Trapped air at the end of an air cylinder's stroke escapes past this adjusting needle. Each cylinder has two, so 40,000 a year.

Heights are from the edge of the valve seat, a 1.6 mm hole. The hole above is 2.65 mm wide, then M3 x 0.35 from 1.0 to 5.2 mm, then a 3.5 mm sealing bore up to 9.0 mm. The foot of that bore is left at 3.4 mm by the reamer. At 9.0 mm a lip with a 2.7 mm opening, staked once the needle is in, stops the needle.

From shut to the lip must be two turns, 0.7 mm, with the thread engaged throughout. When shut, nothing but the seat may stop it. A 2.2 x 0.8 O-ring has to seal it and hold the setting. Users turn it through the lip with a 0.4 x 2.5 mm screwdriver, which can give 0.4 N m. Pressure reaches 15 bar, in damp air from -20 to +80 °C.

Free-cutting brass C360 suits a tiny turned thread and doesn't rust in damp air. The needle is turned tip first, parted off and slotted.

A cone at 20° to the axis seats on the hole's edge. The full 0.7 mm of lift opens a gap of about 0.7 × sin 20° = 0.24 mm. The needle is 9.1 mm long, which puts its shut head exactly two turns below the lip.

The O-ring sits above the thread, so it never passes one. Its groove squeezes the 0.8 mm cord to 0.65 mm, or 19%. Below it the land is 3.3 mm, clear of the unreamed foot; above it the head is 3.45 mm and guides. The shoulder stays 0.2 mm off the bore's floor when shut.

The slot is 0.45 mm wide and 0.8 mm deep. The weak spot is the 2.2 mm core under the O-ring: 0.4 N m gives about 190 MPa in shear, around yield, so overtightening must be tested.

CAD program (CadQuery, mm):

```python
"""Cushion needle, with its tip at z = 0 and its head up; when shut, the seat's edge is at z = 0.82.

LIP_UNDER, CHAMBER_FLOOR, SEAT_AT and TIP_SHUT are heights from the cylinder's axis, which lies 3.59 mm above that edge.
"""

from math import radians, tan
import cadquery as cq

DRILL_POINT = 140
LIP_UNDER = 5.4
GLAND_D = 3.5
NEEDLE_D, NEEDLE_PITCH = 3, 0.35  # M3 x 0.35
CHAMBER_FLOOR = -3.4
SEAT_D = 1.6
NEEDLE_TRAVEL = 2 * NEEDLE_PITCH
TIP_D, STEM_D, CONE_ANGLE = 1, 2.1, 20
NEEDLE_THREAD_L = 2.7  # all of it is still engaged when fully open
NEEDLE_RELIEF_D, NEEDLE_RELIEF_L = 2.5, 0.9
HEAD_D, HEAD_L = 3.45, 2.9
LAND_D = 3.3  # under the O-ring: it runs clear in the gland's foot, which the reamer doesn't reach
NEEDLE_RING_ID, NEEDLE_CORD, NEEDLE_GROOVE_W = 2.2, 0.8, 1.1
NEEDLE_RING_UNDER = 1.85  # from the head's face
SLOT_W, SLOT_DEPTH = 0.45, 0.8  # for an ISO 2380 screwdriver, 0.4 x 2.5
CONE_L = (STEM_D - TIP_D) / 2 / tan(radians(CONE_ANGLE))
POINT_SLOPE = tan(radians(90 - DRILL_POINT / 2))
CHAMBER_D = NEEDLE_D - NEEDLE_PITCH
SEAT_AT = CHAMBER_FLOOR - (CHAMBER_D - SEAT_D) / 2 * POINT_SLOPE
TIP_SHUT = SEAT_AT - (SEAT_D - TIP_D) / 2 / tan(radians(CONE_ANGLE))
NEEDLE_L = LIP_UNDER - NEEDLE_TRAVEL - TIP_SHUT
NEEDLE_SHOULDER = NEEDLE_L - HEAD_L
NEEDLE_THREAD_TO = NEEDLE_SHOULDER - NEEDLE_RELIEF_L
NEEDLE_THREAD_FROM = NEEDLE_THREAD_TO - NEEDLE_THREAD_L
NEEDLE_RING_AT = NEEDLE_L - NEEDLE_RING_UNDER


def groove(d1, d2, z1, z2):
    """The ring that a groove takes away."""
    return cq.Workplane("XY", origin=(0, 0, z1)).circle(d2 / 2).circle(d1 / 2).extrude(z2 - z1)


def needle_outline():
    """From the tip to the head, before grooving."""
    step = (NEEDLE_D - STEM_D) / 2
    return [(TIP_D / 2, 0), (STEM_D / 2, CONE_L), (STEM_D / 2, NEEDLE_THREAD_FROM), (NEEDLE_D / 2, NEEDLE_THREAD_FROM + step),
            (NEEDLE_D / 2, NEEDLE_SHOULDER), (LAND_D / 2, NEEDLE_SHOULDER), (LAND_D / 2, NEEDLE_RING_AT - NEEDLE_CORD / 2),
            (HEAD_D / 2, NEEDLE_RING_AT + NEEDLE_CORD / 2), (HEAD_D / 2, NEEDLE_L)]


ring = NEEDLE_RING_AT - NEEDLE_GROOVE_W / 2
needle = (
    cq.Workplane("XZ")
    .polyline([(0, 0), *needle_outline(), (0, NEEDLE_L)])
    .close()
    .revolve(360, (0, 0, 0), (0, 1, 0))
    # thread relief, O-ring groove and slot
    .cut(groove(NEEDLE_RELIEF_D, GLAND_D, NEEDLE_THREAD_TO, NEEDLE_SHOULDER))
    .cut(groove(NEEDLE_RING_ID, GLAND_D, ring, ring + NEEDLE_GROOVE_W))
    .cut(cq.Workplane("XY", origin=(0, 0, NEEDLE_L)).rect(GLAND_D, SLOT_W).extrude(-SLOT_DEPTH))
)

result = needle
```
